The stacked units of a fishing seat box are latched by pins that the angler slides with his thumb. This part carries one pin and holds it shut or open.

Measure from the pin's axis and, along it, from the centre of the hook that it locks.
- The pin is 4 mm in diameter and 40 long, with grooves in its middle third swollen to 4.2 mm. Shut, it reaches from -9 to 31 mm. It goes in from the end, after this part is in place.
- The part works in a window from 8.4 to 28.1 mm, 7.6 mm high. The housing's face is 5 mm in front of the axis, and the window goes 4.5 mm behind it.
- Travel is 14.5 mm.
- Above the window is a recess with its ceiling 7 mm over the axis. Two notches in it, 1.1 mm deep, are centred at about 9 and 23.5 mm.
- Wet, cold fingers and grit; 24,000 a year.

It has to grip a pin and flex at every use, so it is moulded in unfilled PA6, which bends further than a glass-filled grade.

A block 5 mm long sits in the window round the pin. That length leaves exactly the 14.5 mm of travel, with 0.1 mm at each end. Its 3.9 mm hole is a press fit, and the pin's swollen grooves bite in it. Once the pin is through, the slider can't fall out.

Outside, a thumb plate 21.5 mm long and 1.5 mm thick has three small ribs for wet fingers.

The click is a finger along the plate's upper side, 2.2 mm thick, with a 1.3 mm tooth 13.5 mm from its root. The tooth stands 0.9 mm higher than the recess's ceiling, so the finger bends that far between notches. The strain is 1.5 x 2.2 x 0.9 / 13.5² = 1.6%, which this nylon takes again and again without a separate spring.

The part in CadQuery (millimetres):

```python
"""Left catch slider."""

import cadquery as cq

DRAFT = 1
RIB_DRAFT = 0.5
TIGHT = 0.1
CATCH_FACE = 12
PIN_OUT = 7
PIN_D = 4
CHEEK = 3
NOTCH = 5.5
SLIDER_X = NOTCH + CHEEK
SLIDER_L = 5
SLIDER_H = 7
THUMB, THUMB_T = (7, 28.5, -4.5, 3.2), 1.5
CLICK_X = 9
CLICK_ROOT = 22.5
CLICK_LOW = 4.4
CLICK_T = 2.2
CLICK_H = 1.3
CLICK_FLANK = 1.7


def front(y):
    """Upright plane with x and z as its axes; it faces the viewer."""
    return cq.Workplane("XZ", origin=(0, y, 0))


def rect(y, x0, x1, z0, z1):
    return front(y).center((x0 + x1) / 2, (z0 + z1) / 2).rect(x1 - x0, z1 - z0)


face, (x0, x1, z0, z1), high = PIN_OUT - CATCH_FACE - 0.2, THUMB, CLICK_LOW + CLICK_T

block = rect(face, SLIDER_X, SLIDER_X + SLIDER_L, -SLIDER_H / 2, z1).extrude(face - 3.5, taper=RIB_DRAFT)

thumb_outline = (
    cq.Sketch()
    .push([((x0 + x1) / 2, (z0 + z1) / 2)])
    .rect(x1 - x0, z1 - z0)
    .reset()
    .vertices()
    .fillet(1)
)
thumb = front(face).placeSketch(thumb_outline).extrude(THUMB_T, taper=10)

root = rect(face, CLICK_ROOT, x1, 0, high).extrude(THUMB_T, taper=10)

# The finger, with the tooth on its upper edge
finger = (
    front(face)
    .polyline(
        [
            (x0, CLICK_LOW),
            (x1, CLICK_LOW),
            (x1, high),
            (CLICK_X + CLICK_FLANK, high),
            (CLICK_X + 0.7, high + CLICK_H),
            (CLICK_X - 0.7, high + CLICK_H),
            (CLICK_X - CLICK_FLANK, high),
            (x0, high),
        ]
    )
    .close()
    .extrude(THUMB_T, both=True, taper=DRAFT)
)

ribs = (
    front(face - THUMB_T)
    .pushPoints([(x + 0.8, -0.3) for x in (10, 15, 20)])
    .rect(1.6, 5.4)
    .extrude(0.5, taper=20)
)

pin_hole = cq.Workplane("YZ", origin=(SLIDER_X - 1, 0, 0)).circle((PIN_D - TIGHT) / 2).extrude(SLIDER_L + 2)

result = block.union(thumb).union(root).union(finger).union(ribs).cut(pin_hole)
```
